The left half of a gas-cleaning trolley needs a floor for a vacuum pump of 26 kg, standing loose in a flat oil tray of 346 x 212, and for a solvent trap of about 25 kg with its pipes. From the front left corner of the top face, the trap's four M8 screws form a square of 190 centred 200 to the right and 335 back; the other half's floor, 600 deep, begins at 600 and is joined by two M8 screws 28 below the top, 150 and 450 back. Two level bars of 40 x 20 carry the floor from below, centred 45 and 540 to the right, above castor plates that end 33 below the top face; a hose bracket 40 wide is welded to the left side, 170 back and down to 41 below the top, oil may drip, and 60 are needed a year.

A flat top is wanted for the oil tray, and upright sides for the other floor and the hose bracket. One sheet of 3 gives both: 600 x 600, with all four edges folded down by 45. Folded upward they would stand in the way of tray and cloth.

The depth of 45 lets the bracket reach down to 41 on the left side, where it lies flat over 35 below the bend's outer radius of 6, takes the joining screws on the right, and hides the bars and castor plates.

The folded edges also stiffen the floor. If those at front and rear alone carried all 51 kg at the middle between the bars, 500 N x 495/4 = 62 N m over 2 x 1010 mm³ would give 31 MPa.

The trap has four holes of 9, and the right edge two more. Two holes of 7 are spare, and both clear the bars: 545 to the right, they would open onto the bar that covers 520 to 560, where no screw can pass. All are cut by laser before folding, and the corners are relieved so that the edges fold freely. The deck never meets the cleaned gas, so painted DC01 is enough.

CAD program (OpenSCAD, mm):

```openscad
/* Pump deck, upside down: the middle of its top face is the origin, the edges rise along z, x runs to the right and y to the front. */

$fn = 96;
eps = 0.01;

DECK_LS = [600, 900];
DECK_D = 600;
DECK_LIP = 45;
DECK_T = 3;
PLATE_BOLTS = 190;
TRAP_AT = [200, 335];

function row(count, pitch) = [for (i = [0 : count - 1]) (i - (count - 1) / 2) * pitch];

function corners(length, width) = [for (x = row(2, length), y = row(2, width)) [x, y]];

DECK_XS = [DECK_LS[0] / 2, DECK_LS[0] + DECK_LS[1] / 2];
TRAP_BOLTS = [for (p = corners(PLATE_BOLTS, PLATE_BOLTS)) TRAP_AT + p];
DECK_TIE_YS = row(2, 300);
DECK_TIE_Z = 28;
SPARE_DECK_HOLES = [[70, 25], [345, 565]];  // clear of the bars below
k = 0;
bolts = TRAP_BOLTS;
d = 7;
others = SPARE_DECK_HOLES;

// Holes along z, from z = 0 up.
module holes(d, points, depth) {
    for (p = points)
        translate([p[0], p[1], -eps])
            cylinder(d = d, h = depth + 2 * eps);
}

// A rectangle that stands on y = 0, with its lower corners rounded.
module rounded_trough(width, height, r) {
    hull() {
        for (x = [-1, 1])
            translate([x * (width / 2 - r), r])
                circle(r);
        translate([-width / 2, r])
            square([width, height - r]);
    }
}

// Section of a sheet with two sides folded up, bent to an inside radius of t.
module folded(width, height, t) {
    difference() {
        rounded_trough(width, height, 2 * t);
        translate([0, t])
            rounded_trough(width - 2 * t, height, t);
    }
}

// A sheet with four sides folded up, relieved at the corners.
module pan(length, width, height, t) {
    rotate([90, 0, 90])
        linear_extrude(height = length - 6 * t, center = true)
            folded(width, height, t);
    rotate([90, 0, 0])
        linear_extrude(height = width - 6 * t, center = true)
            folded(length, height, t);
    translate([0, 0, (height + 3 * t) / 2]) {
        for (y = row(2, width - t))
            translate([0, y, 0])
                cube([length, t, height - 3 * t], center = true);
        for (x = row(2, length - t))
            translate([x, 0, 0])
                cube([t, width - 2 * t - 0.4, height - 3 * t], center = true);
    }
}

difference() {
    pan(DECK_LS[k], DECK_D, DECK_LIP, DECK_T);
    holes(9, [for (p = bolts) [p[0] - DECK_XS[k], DECK_D / 2 - p[1]]], DECK_T);
    holes(d, [for (p = others) [p[0] - DECK_XS[k], DECK_D / 2 - p[1]]], DECK_T);
    for (y = DECK_TIE_YS)
        translate([0, y, DECK_TIE_Z])
            rotate([0, k == 0 ? 90 : -90, 0])
                cylinder(d = 9, h = DECK_LS[k]);
}
```
